The hub holds the bristles of a floor robot's side brush, turns at 88 rpm against about 4 mNm, and is pulled off and replaced by hand. Heights are above the floor, on the brush's axis. The drive spindle ends in a 7.6 mm face at 12.6 mm. From it a 5 mm hexagon (across flats) reaches down to 6.6 mm, then a split stud of 3.5 mm down to 3.3 mm, with a sprung barb 4.4 mm across that catches below 5.2 mm. The hub turns in a round recess 49 mm across with its ceiling at 14 mm and its rim at 7 mm, which the bristles must pass under. It carries six bristle bundles, 2.6 mm thick, each folded round a flat wire and driven in at least 5 mm deep. Their tips sweep a 52 mm radius and must lie on the floor. With dust, hair and damp about, 400,000 are needed a year.

Polypropylene is tough enough for wires to be driven into it and for a barb to snap through it again and again, and damp doesn't hurt it.

The hub is 29 mm across and spans 3 to 12.5 mm above the floor. A hexagonal socket of 5.25 mm, 6 mm deep, takes the torque. Below it a 3.7 mm throat lets the barb squeeze through, and a 5 mm eye, open to the floor, gives it room to spring out.

The bundles leave the hub's rim 7.6 mm up and dip by 17°. At the recess's rim, 10 mm further out, they are 10 x tan 17° = 3.1 mm lower, and with half their thickness their upper side is at 7.6 - 3.1 + 1.4 = 5.9 mm, which clears the 7 mm by 1.1 mm. A straight bristle meets the floor 7.6 / tan 17° = 25 mm out, at about 39 mm radius, so the last 13 mm lie flat and sweep.

The hub is hollow with walls of about 2 mm; six bosses inside give each hole its 5.5 mm depth. Moulding these slanting holes would take six slides, so the hub is moulded blind and the 2.5 mm holes are drilled in an indexing jig.

CAD program (CadQuery, mm):

```python
"""Brush hub."""

import math
import cadquery as cq

wall = 2
rib_draft = 0.6
lead_in, play = 0.3, 0.2
hub_outer_d, hub_face_d, hub_z, hub_edge_z, hub_top_z, hub_eye_d = 29, 24, 3, 5.5, 12.5, 5
hub_dish_d, hub_dish = 20, 0.8
tufts = 6
tuft_d = 2.5
tuft_dip = 17
tuft_z = 7.6
tuft_depth = 5.5
hex_af = 5
hex_z = 6.6
stud_d = 3.5
barb_z = 5.2


def outline(points):
    """A polygon; a point's third number rounds that corner."""
    corners = [p[:2] for p in points]
    s = cq.Sketch().polygon(corners + corners[:1])
    for p in points:
        if len(p) > 2:
            s = s.reset().vertices(cq.selectors.NearestToPointSelector((p[0], p[1], 0))).fillet(p[2])
    return s.reset()


def turned(points):
    """Revolves a section of (r, z) points about z."""
    return cq.Workplane("XZ").placeSketch(outline(points)).revolve(360, (0, 0, 0), (0, 1, 0))


def bore(d, mouth_z, end_z, lean=0, lead=lead_in):
    """A cored hole with a lead-in at its mouth."""
    end_r = d / 2 - abs(end_z - mouth_z) * math.tan(math.radians(lean))
    return turned([
        (0, mouth_z),
        (d / 2 + lead, mouth_z),
        (d / 2, mouth_z + math.copysign(lead, end_z - mouth_z)),
        (end_r, end_z),
        (0, end_z),
    ])


tuft_mouth = cq.Vector(hub_outer_d / 2, 0, tuft_z)
tuft_way = cq.Vector(math.cos(math.radians(tuft_dip)), 0, -math.sin(math.radians(tuft_dip)))


def tuft_root(d, out):
    plane = cq.Plane(tuft_mouth - tuft_way * tuft_depth, (0, 1, 0), tuft_way)
    return cq.Workplane(plane).circle(d / 2).extrude(tuft_depth + out)


r, floor_z = hub_outer_d / 2, hub_z + wall
face = [
    (0, hub_z + hub_dish),
    (hub_dish_d / 3, hub_z + hub_dish, 20),
    (hub_dish_d / 2, hub_z),
    (hub_face_d / 2, hub_z, 2),
    (r - 0.15, hub_edge_z, 0.8),
]
part = turned([
    *face,
    (r, hub_top_z),
    (r - wall, hub_top_z),
    (r - wall - 0.1, hub_edge_z + 1),
    (hub_face_d / 2 - 1, floor_z),
    (4.8, floor_z + hub_dish),
    (4.6, hub_top_z),
    (0, hub_top_z),
])

# Six tuft bosses
boss_z = floor_z - 0.2
boss = (
    cq.Workplane("XY", origin=(0, 0, boss_z))
    .center(r - 4.2, 0)
    .rect(6.4, 4.2)
    .extrude(hub_top_z - 0.6 - boss_z, taper=rib_draft)
)
for k in range(tufts):
    part = part.union(boss.rotate((0, 0, 0), (0, 0, 1), 360 * k / tufts))

hexagon = (
    cq.Workplane("YX", origin=(0, 0, hub_top_z))
    .polygon(6, (hex_af + 0.25) / math.cos(math.radians(30)))
    .extrude(hub_top_z - (hex_z - 0.1), taper=rib_draft)
)
part = part.cut(hexagon)
part = part.cut(bore(stud_d + play, hex_z - 0.1, barb_z))
part = part.cut(bore(hub_eye_d, hub_z, barb_z, lean=5))

root = tuft_root(tuft_d, 2)
for k in range(tufts):
    part = part.cut(root.rotate((0, 0, 0), (0, 0, 1), 360 * k / tufts))

result = part
```
